- Carries two sonars and a camera on a robot's mast, and anchors the feet of its two covers.
- Datum: tube axis; z up along it, front is −y.
- Tube: 35 mm across, thin wall, M3 thread at the back at z = 161, good for 0.2 N m only. A 50 mm socket ends at z = 108.
- Front sonar: board back at y = −44.4, centre z = 220. Rear sonar: y = 52.4, z = 258. Each has two diagonal holes, 8 across and 20.5 up from centre, and a 10 mm wide socket behind.
- Camera: board back at y = −44.4, z = 277; two diagonal holes 10.5 by 10.5 from centre; socket 8.5 wide. On all three boards the upper hole is on the right, seen from the side with the cans or lens.
- Covers: inner faces at y = −35.2 and 43.9 where their M3 screws enter, z = 147.
- Light loads only. 40 a year.

Five things must hang on one thin tube that allows a single light screw. One print in PETG holds them all in register, where separate brackets would each need a hole.

A sleeve, 41 mm outside and 35.6 inside, runs from z = 140 to 293. Its length keeps it square on the tube, so the countersunk M3 only has to locate it.

The boards sit on pairs of ribs, each 8 mm wide with 11 mm between them, which lets the 10 mm sockets and their plugs pass. The ribs' undersides rise a little steeper than 45°: 32 mm out over 35 up in front, 40 over 43 behind. Printed upright, they need no supports. Small 1.8 mm holes take tapping screws.

At the foot, 10 mm wide posts reach to 0.25 mm from both covers and hold M3 inserts. They start on the print bed.

CAD program (FreeCAD, mm):

```python
"""Sensor collar."""

import FreeCAD as App
import Part
from FreeCAD import Vector

UP = Vector(0, 0, 1)
FRONT = Vector(0, -1, 0)
BACK = Vector(0, 1, 0)
BOTH = (1, -1)
CLEAR = {3: 3.4, 4: 4.5, 5: 5.5, 6: 6.6}  # ISO 273 medium clearance holes
COVER = [(120, 43, 44, 42), (136, 41, 43, 40), (180, 36, 40, 36), (230, 32, 38, 31), (290, 30, 36, 26),
         (380, 29, 34, 23), (560, 27, 32, 20), (760, 25, 30, 18), (955, 25, 29, 18)]
COVER_WALL = 2
SEAM_FRONT, SEAM_REAR = 5, 7  # the covers' rims stand in the grooves of an H-profile, against its web
FRONT_POD = ((-10, 48, 156, 400), (-58, 39, 165, 296), 9)
REAR_POD = ((14, 46, 198, 324), (66, 38, 215, 302), 9)
LOW_CAMERA_Z = 277
FRONT_SONAR_Z = 220
REAR_SONAR_Z = 258
COVER_SCREW_Z, COLLAR_SCREW_Z, COLLAR_SEAT = (147, 500, 862), (161, 514, 848), 21.5
SLEEVE_D, SLEEVE_BORE, POST_W, POST_H = 41, 35.6, 10, 14
SONAR_HOLES = (8, 20.5)
CAMERA_HOLES = (10.5, 10.5)
EYE_L, PCB_T, PILOT_HOLE = 12, 1.6, 1.8  # cans and lenses stand this far off their boards


def block(xs, ys, zs):
    """A box between two values on each axis."""
    return Part.makeBox(*(abs(b - a) for a, b in (xs, ys, zs)), Vector(min(xs), min(ys), min(zs)))


def about(size, middle=0):
    return middle - size / 2, middle + size / 2


def rod(d, at, along, length):
    return Part.makeCylinder(d / 2, length, Vector(*at), along)


def cone(d, end_d, at, along, length):
    return Part.makeCone(d / 2, end_d / 2, length, Vector(*at), along)


def plate(points, xs):
    """A profile of (y, z) points, extruded between two values of x."""
    corners = [Vector(min(xs), y, z) for y, z in points]
    face = Part.Face(Part.makePolygon(corners + corners[:1]))
    return face.extrude(Vector(max(xs) - min(xs), 0, 0))


def between(run, rows, s):
    rates = [[(v - u) / (q - p) for u, v in zip(a, b)] for a, b, p, q in zip(rows, rows[1:], run, run[1:])]
    slopes = [rates[0], *([2 * p * q / (p + q) if p * q > 0 else 0 for p, q in zip(a, b)] for a, b in zip(rates, rates[1:])), rates[-1]]
    k = min(sum(r <= s for r in run), len(run) - 1) - 1
    h = run[k + 1] - run[k]
    t = (s - run[k]) / h
    return [(1 + 2 * t) * (1 - t) ** 2 * a + t * (1 - t) ** 2 * h * p + t * t * (3 - 2 * t) * b + t * t * (t - 1) * h * q
            for a, b, p, q in zip(rows[k], rows[k + 1], slopes[k], slopes[k + 1])]


def cover_at(z):
    """Half width, and depth of the front and of the rear cover."""
    return between([row[0] for row in COVER], COVER, z)[1:]


def crest(z, side):
    """The y of a cover's outside on its middle line; side is -1 in front."""
    return SEAM_REAR + cover_at(z)[2] if side > 0 else SEAM_FRONT - cover_at(z)[1]


def post_end(z, side):
    return crest(z, side) - side * (COVER_WALL + 0.25)


def collar(k, low, high):
    """A sleeve that its own screw fixes to the tube, with a post and an insert under each cover screw."""
    z, screw = COVER_SCREW_Z[k], (0, COLLAR_SEAT, COLLAR_SCREW_Z[k])
    body = rod(SLEEVE_D, (0, 0, low), UP, high - low)
    posts = plate([(post_end(h, side), h) for side in BOTH for h in about(POST_H, z)[::side]], about(POST_W))
    seat = block(about(POST_W), (0, COLLAR_SEAT), about(POST_H, screw[2]))
    body = body.fuse([posts, seat]).removeSplitter()
    return body.cut([
        rod(4, (0, -60, z), BACK, 120),
        rod(CLEAR[3], screw, FRONT, COLLAR_SEAT),
        cone(6.8, 3, screw, FRONT, 1.9),  # ISO 10642 head
    ])


low, high = COVER_SCREW_Z[0] - POST_H / 2, LOW_CAMERA_Z + 16
front, rear = FRONT_POD[1][0] + EYE_L + PCB_T, REAR_POD[1][0] - EYE_L - PCB_T
sleeve = collar(0, low, high)
ribs, holes = [], []
for s in BOTH:  # ribs that carry the sonars and the low camera
    xs = about(8, s * 9.5)
    ribs.append(plate([(-12, FRONT_SONAR_Z - 60), (-12, high), (front, high), (front, FRONT_SONAR_Z - 25)], xs))
    ribs.append(plate([(12, REAR_SONAR_Z - 68), (rear, REAR_SONAR_Z - 25), (rear, REAR_SONAR_Z + 25), (12, REAR_SONAR_Z + 25)], xs))
    for (x, dz), z in ((SONAR_HOLES, FRONT_SONAR_Z), (CAMERA_HOLES, LOW_CAMERA_Z)):
        holes.append(rod(PILOT_HOLE, (s * x, front, z + s * dz), BACK, 7))
    holes.append(rod(PILOT_HOLE, (s * SONAR_HOLES[0], rear, REAR_SONAR_Z - s * SONAR_HOLES[1]), FRONT, 7))
holes.append(rod(SLEEVE_BORE, (0, 0, low), UP, high - low))
sleeve = sleeve.fuse(ribs).removeSplitter().cut(holes)

result = sleeve.removeSplitter()
Part.show(result)
```
